Four of these stand under a 6.5 kg benchtop centrifuge, each below a 4.5 mm hole in its 2 mm steel floor, and 12,000 are needed a year. Studs and nuts reach 8 mm below the floor's underside, and cooling air enters through slots in it. When the machine rocks on two feet, each bears 32 N; they must not creep or scratch on a smooth bench that is wiped with 70% ethanol, in a room at 5 to 40 °C.

The foot has to grip the bench and hold the floor clear of it. Natural rubber grips well and is compression moulded in one piece. A height of 15 mm leaves 7 mm of air below the longest studs.

An M4 screw with a 9 mm washer clamps a 2.5 mm web at the top of the foot. Both sit in a recess 11 to 12 mm wide. With a 0.8 mm washer and a 3.1 mm head, the metal ends 6.4 mm below the floor, so it stays 8.6 mm above the bench and can't scratch it.

The foot tapers from 28 mm at the floor to 24 mm at the bench, which lets it leave the mould. The flat ring that stands on the bench has about 227 mm², so 32 N presses with only 0.14 MPa and the rubber hardly sinks. The mould parts at the face against the floor, where flash is hidden.

The model, in FreeCAD:

```python
"""Foot."""

import FreeCAD as App
import Part
from FreeCAD import Vector

FLOOR = 15
FOOT_WEB = 2.5


def turned(*points):
    """A solid of revolution about z through (r, z), or (r, z, corner radius)."""
    section = [Vector(p[0], 0, p[1]) for p in points]
    face = Part.Face(Part.makePolygon(section + section[:1]))
    part = face.revolve(Vector(0, 0, 0), Vector(0, 0, 1), 360)
    for r, z, radius in (p for p in points if len(p) == 3):
        corner = [
            e for e in part.Edges
            if isinstance(e.Curve, Part.Circle)
            and abs(e.Curve.Radius - r) < 1e-5
            and abs(e.Curve.Center.z - z) < 1e-5
        ]
        part = part.makeFillet(radius, corner)
    return part


result = turned((2.1, 0), (14, 0), (12, -FLOOR, 1.5), (6, -FLOOR, 0.5), (5.5, -FOOT_WEB), (2.1, -FOOT_WEB))
Part.show(result)
```
